This part holds four hydraulic quick couplings at the front left of a tracked carrier, where the operator plugs in tools by hand.

It is carried by an upright steel post, 12 mm thick, whose rear edge is vertical. Take the top of that edge as datum, on the post's centre plane. The post's edge is free for 100 mm below the datum.

The couplings point forward. They sit 24 and 90 mm above the datum, in two columns: 36 mm outward and 10 mm inward of the post. Each has an M18 bulkhead stud and a 27 mm hexagon, with a 27 mm nut behind. Hoses leave rearward. Pushing a coupling home or tugging a hose puts up to 500 N on one of them, fore and aft. Branches brush past the outer side. 300 a year.

Laser-cut and folded S355, 6 mm thick, does this without any machining: the four 19 mm holes simply pass the M18 studs.

The plate is 160 mm high. Its lowest 40 mm lie on the post's rear edge and are welded there, and the rest stands free above, so the hexagons clear the post's top. A 500 N push on an upper coupling bends the plate at the post's top with 500 × 90 = 45 Nm. The post holds only a narrow strip of the plate, so I count 50 mm of its width: 150 MPa.

The outer edge is folded back, to 47 mm behind the front face. This stiffens the free side, where two of the couplings overhang the post, and it stands between the nuts and passing branches. The fold lies far enough out that the nuts sit on flat plate.

The part in OpenSCAD (millimetres):

```openscad
// Left coupling plate.
//
// x runs rearward, y to the machine's right, z up. The datum, the top of the post's rear edge, is at (150, -410, 606).

$fn = 96;

BEND_RADIUS = 14;  // inside
COUPLING_X = 150;
COUPLING_T = 6;
COUPLINGS = [for (y = [-446, -400], z = [630, 696]) [y, z]];
COUPLER_THREAD = 18;  // the ISO 8434-1 bulkhead's thread

PLATE_Y = [-489, -376];
PLATE_Z = [566, 726];
FLANGE_END_X = 197;

function arc(centre, r, from, to, steps = $fn / 4) =
    [for (i = [0 : steps])
        let (a = from + (to - from) * i / steps)
        centre + r * [cos(a), sin(a)]];

// The section of the bent sheet.
module strip() {
    outer = BEND_RADIUS + COUPLING_T;
    centre = [COUPLING_X + outer, PLATE_Y[0] + outer];
    polygon(concat(
        arc(centre, outer, 180, 270),
        [[FLANGE_END_X, PLATE_Y[0]], [FLANGE_END_X, PLATE_Y[0] + COUPLING_T]],
        arc(centre, BEND_RADIUS, 270, 180),
        [[COUPLING_X + COUPLING_T, PLATE_Y[1]], [COUPLING_X, PLATE_Y[1]]]
    ));
}

module holes(places, d, reach) {
    for (at = places)
        translate([COUPLING_X, at[0], at[1]])
            rotate([0, 90, 0])
                cylinder(d = d, h = 2 * reach, center = true);
}

difference() {
    translate([0, 0, PLATE_Z[0]])
        linear_extrude(PLATE_Z[1] - PLATE_Z[0])
            strip();
    holes(COUPLINGS, COUPLER_THREAD + 1, 10);
}
```
